On the hollow output shaft of a robot's wrist, a bevel wheel, a spacer and a bearing's inner ring are stacked against a collar, and this part clamps them from the rear. The shaft has an M58 × 1 thread there and a 50 mm bore that must stay open. The wheel's face lies in a recess inside its ring of teeth, 67.8 mm across at the bottom. Behind that face, 8.5 mm are free up to a shaft seal, and the teeth of the mating pinion pass 34.5 mm from the shaft's axis. A key carries the drive torque, so only the clamping force acts here. It runs in grease, must not work loose, and is undone only when the gears are set or replaced. The yearly number is 400.

Space rules out a hexagon: between the 58 mm thread and the side of the wheel's recess at 33.9 mm radius there are only 4.9 mm. A plain ring of 66 mm outside diameter has a 4 mm wall and leaves 0.9 mm to the recess and 1.5 mm to the pinion's teeth. At 6 mm long it has six turns of thread and stays 2.5 mm clear of the seal.

A spanner then has to grip the end face. Four holes, 2 mm across and 3 deep on a 62 mm circle, take a pin spanner and leave 1 mm of metal on either side. They carry no drive torque, only the spanner's: four hardened pins stand about 600 N each, or 75 N m together at 31 mm radius. Threadlocker keeps the nut in place, as there is no room for a lock washer's tabs. A medium grade on the whole thread, 1090 mm² at some 10 MPa, would need about 320 N m to undo and would break the pins. So a low-strength grade goes on a quarter of the thread only; at some 3 MPa it holds with about 25 N m. The nut is tightened with 30 N m, no more, which at a friction of 0.12 clamps the stack with some 4 kN. Undoing it then takes up to 30 + 25 = 55 N m, and a four-pin spanner can do that.

It is turned from C45 tube, threaded, parted off and drilled in a jig. Blackening is enough against rust in a greased room.

The model, in FreeCAD:

```python
"""Flange nut. M58 x 1, for a pin spanner; the key takes the torque, and threadlocker keeps the nut.
z = 0 is the rear face, with the spanner's holes; the face at z = 6 lies on the wheel."""

import math
import FreeCAD as App
import Part
from FreeCAD import Vector

BEVEL_BORE = 58
NUT = (66, 6)


def sin(degrees):
    return math.sin(math.radians(degrees))


def cos(degrees):
    return math.cos(math.radians(degrees))


def polar(r, count, start=0):
    return [(r * cos(start + 360 * k / count), r * sin(start + 360 * k / count)) for k in range(count)]


def tube(d, wall, length):
    return Part.makeCylinder(d / 2, length).cut(Part.makeCylinder(d / 2 - wall, length))


nut = tube(NUT[0], (NUT[0] - BEVEL_BORE) / 2, NUT[1])
holes = [Part.makeCylinder(2 / 2, 3, Vector(x, y, 0)) for x, y in polar((NUT[0] + BEVEL_BORE) / 4, 4)]
nut = nut.cut(holes)

result = nut
Part.show(result)
```
